- Holds the inner ends of seven track roller axles along one side of a carrier's hull.
- Datum: the axle line, and the hull wall's outer face.
- Axles: 125 mm pitch; the first and last sit 2.8 mm higher. Each has an M16 stud, 20 mm long, behind a hexagon shoulder 27 mm across flats. The shoulders seat 20 mm outboard of the wall.
- All seven must stand square and in one plane, although the hull is welded.
- The hull's lower edge is 8 mm above the axle line. Upright webs stand on this part, 28 mm above the line.
- The track's inner face runs 43 mm below the line.
- Worst load: 13.8 kN on one roller, half of it at this end.
- Mud and water; 120 a year.

Seven axles on a welded wall can only stand square if their seats are cut after welding. The part therefore needs metal to spare: a sawn S355 flat bar, 830 × 45 × 22 mm, welded along the hull's lower edge.

In the finished hull, one milling set-up cuts seven round seats, 2 mm deep, in a single plane. Each is 32 mm across, since a 27 mm hexagon measures 31.2 over its corners. Below the seats 20 mm remain for the M16 threads, which run right through. They are drilled and tapped from a jig in the same state. At the outer two axles the hull's edge is only 5.2 mm above the centre, so the tap bites 2.8 mm into the edge of the hull's 4 mm floor. The drill's full width and the tap are therefore stopped 5 mm past the bar, still under the 5 mm wall. The hull's designer is asked to show these two cuts a side on the welded hull's drawing: 5 mm long and 2.8 mm deep, they leave 1.2 mm of the floor's thickness. A weld under the hull's edge would stand in the tap's way at all seven axles, so it leaves 20 mm free at each, and 690 of its 830 mm remain. The last tap is a bottoming one: its lead of two threads, 4 mm, then clears the bar, so that the 20 mm stud screws right home. The program builds the bar alone, so its holes end at the inner face.

The bar rises 28 mm above the axle line to carry the webs and overlap the hull. It hangs 17 mm below, leaving 26 mm over the track at the middle axles. Its ends run 40 mm past the outer axles.

CAD program (FreeCAD, mm):

```python
"""Keel rail. Takes the roller axles' studs; +y is outboard.

z = 0 is the axle line; y = 0 is the middle of the bar's thickness, so the hull wall's outer face lies at y = -11.
"""

import math
import FreeCAD as App
import Part
from FreeCAD import Vector

AXLE_X, AXLE_Z = 520, 156  # sprocket at +x, idler at -x
BAND_IN = 121
TREAD_R = 150
FLAT_X, END_RISE = 250, AXLE_Z - TREAD_R  # the lower run rises from the five middle rollers to the wheels, so that it scrubs less in a turn
RAMP = math.degrees(math.atan2(END_RISE, AXLE_X - FLAT_X))
RAIL_L, RAIL_T, RAIL_H, RAIL_Z = 830, 22, 45, 55  # keel rail
SPOT_D, SPOT_DEPTH = 32, 2  # the roller axles' seats, milled in one plane in the welded hull
ROLLERS, ROLLER_PITCH = 7, 125
ROLLER_D = 86
ROLLER_Z = TREAD_R - BAND_IN + ROLLER_D / 2
ROLLER_XS = [ROLLER_PITCH * (k - ROLLERS // 2) for k in range(ROLLERS)]
ROLLER_PLACES = [(x, ROLLER_Z + max(abs(x) - FLAT_X, 0) * math.tan(math.radians(RAMP))) for x in ROLLER_XS]

rail = Part.makeBox(RAIL_L, RAIL_T, RAIL_H, Vector(-RAIL_L / 2, -RAIL_T / 2, RAIL_Z - ROLLER_Z))
for x, z in ROLLER_PLACES:
    # M16, cut in the welded hull; drill and tap run 5 past the bar, where the weld leaves 20 free
    hole = Part.makeCylinder(16 / 2, RAIL_T + 2, Vector(x, -RAIL_T / 2 - 1, z - ROLLER_Z), Vector(0, 1, 0))
    spot = Part.makeCylinder(SPOT_D / 2, SPOT_DEPTH + 1, Vector(x, RAIL_T / 2 - SPOT_DEPTH, z - ROLLER_Z), Vector(0, 1, 0))
    rail = rail.cut(hole).cut(spot)

result = rail
Part.show(result)
```
